An outer-rotor motor in a robot joint needs the piece that carries its forty arc magnets round the stator and passes 14 N m at peak to a 10.035 h5 shaft with a 3 x 3 x 8 mm key. Taking the stator stack's front face as z = 0, forward positive, the magnets lie from -16.8 to 0 mm with a 103.1 mm bore, 2.2 mm thickness and 6.8 mm width, a 3 mm plastic spacer ring stands in front of them, and the shaft's sun gear starts at 11.8 mm. The surrounding barrel has a 113.4 mm bore, a fixed grease shield with a 21 mm hole starts at 6.3 mm, the joint sees 50 g landings, and the run is 1,000 a year.

The can is also the magnets' return path, so it must be steel. I turn it from C45 bar, finish both bores in one chucking, and zinc plate it with the 10 mm bore plugged: even 5 µm of zinc would close that bore by 0.010 mm, more than its whole H6 tolerance of 0.009 mm.

The magnets bond into a 107.5 mm bore. The 1.95 mm wall carries half of each magnet's flux: 1 T x 6.8 mm / 2 / 1.95 mm = 1.7 T, which is close to saturation. At 111.4 mm outside it clears the barrel by 1 mm.

Six windows leave spokes 8 mm wide and 2 mm thick. In a 50 g landing about 0.2 kg of rim bends them to some 53 MPa.

The 20 mm boss passes through the shield with a 0.5 mm gap and ends at the sun. That gives 8.3 mm of grip in a 10 H6 bore, behind its lead-in chamfer, with 0.018 to 0.035 mm of interference. I estimate 15 to 17 N m at the loosest, a thin margin over 14. The keyway sets the angle on the shaft.

The part in CadQuery (millimetres):

```python
"""Rotor can. Here z = 0 is the joint's rear face, 27.7 mm behind the stator stack's front face; z points forward."""

from math import asin, cos, degrees, radians, sin
import cadquery as cq

EDGE, LEAD = 0.3, 0.5  # broken edge, lead-in chamfer
CROSS = (70, 86, 8)  # CRBS 708 V: full set of crossed rollers, one-piece rings, 13.6 kN static
Z_CROSS_FRONT = 65.5
Z_CROSS_REAR = Z_CROSS_FRONT - CROSS[2]
CLAMP_T = 4
FACE_W, END_PLAY = 13, 0.2
SHIM = (8.1, 14, 0.5)  # DIN 988
Z_CARRIER = Z_CROSS_REAR - CLAMP_T
Z_POST = Z_CARRIER - FACE_W - 2 * SHIM[2] - END_PLAY
STATOR_D = 102
LAMINATIONS, LAMINATION_T, INSULATOR_T = 48, 0.35, 0.35
STACK = LAMINATIONS * LAMINATION_T
COAT_T = 0.15
END_T = COAT_T + INSULATOR_T
COIL_END = 1.8
AIR_GAP = 0.55
MAGNET_T = 2.2
MAGNET_BORE = STATOR_D + 2 * AIR_GAP
CAN_BORE, CAN_D, CAN_T = MAGNET_BORE + 2 * MAGNET_T, 111.4, 2
PAD_T, PAD_SQUEEZE = 1.5, 0.4
Z_FLOOR = 7.5
Z_COIL = Z_FLOOR + PAD_T - PAD_SQUEEZE
Z_STACK = Z_COIL + COIL_END + END_T
Z_STACK_FRONT = Z_STACK + STACK
Z_CAN_RIM, Z_CAN_FLOOR = Z_STACK - 0.5, Z_STACK_FRONT + 3
Z_SUN = Z_POST + END_PLAY
CAN_BOSS_D, SPOKES, SPOKE_W, WINDOW_R0, WINDOW_R1, WINDOW_CORNER = 20, 6, 8, 17, 51.5, 4.2
SHAFT_D = 10
KEY = (3, 3, 8)  # DIN 6885 A
KEY_HUB = 1.4


def polar(r, angle):
    return r * cos(radians(angle)), r * sin(radians(angle))


def sector(r0, r1, angle, corner, height, rib=0):
    """Part of a ring about +x, less half a rib on each side, with round corners."""
    a0, a1 = (angle / 2 - degrees(asin(rib / 2 / r)) for r in (r0, r1))
    return (
        cq.Workplane("XY")
        .moveTo(*polar(r0, -a0))
        .lineTo(*polar(r1, -a1))
        .threePointArc((r1, 0), polar(r1, a1))
        .lineTo(*polar(r0, a0))
        .threePointArc((r0, 0), polar(r0, -a0))
        .close()
        .extrude(height)
        .edges("|Z")
        .fillet(corner)
    )


CAN_OUTSIDE = [(CAN_D / 2, Z_CAN_RIM), (CAN_D / 2, Z_CAN_FLOOR + CAN_T), (CAN_BOSS_D / 2, Z_CAN_FLOOR + CAN_T), (CAN_BOSS_D / 2, Z_SUN)]
CAN_INSIDE = [(SHAFT_D / 2, Z_SUN), (SHAFT_D / 2, Z_CAN_FLOOR), (CAN_BORE / 2, Z_CAN_FLOOR), (CAN_BORE / 2, Z_CAN_RIM)]


def can_window():
    return sector(WINDOW_R0, WINDOW_R1, 360 / SPOKES, WINDOW_CORNER, Z_SUN - Z_CAN_FLOOR, SPOKE_W)


can = (
    cq.Workplane("XZ")
    .polyline(CAN_OUTSIDE + CAN_INSIDE)
    .close()
    .revolve(360, (0, 0, 0), (0, 1, 0))
)
can = can.faces("<Z").edges().chamfer(EDGE)
can = can.faces(">Z").edges().chamfer(LEAD)
can = can.edges(cq.selectors.RadiusNthSelector(-1)).edges(">Z").chamfer(LEAD)

window = can_window().translate((0, 0, Z_CAN_FLOOR))
for k in range(SPOKES):
    can = can.cut(window.rotate((0, 0, 0), (0, 0, 1), (k + 0.5) * 360 / SPOKES))

keyway = cq.Workplane("XY", origin=(0, 0, Z_CAN_FLOOR)).box(
    SHAFT_D / 2 + KEY_HUB, KEY[0], Z_SUN - Z_CAN_FLOOR, centered=(False, True, False)
)
can = can.cut(keyway)

result = can
```
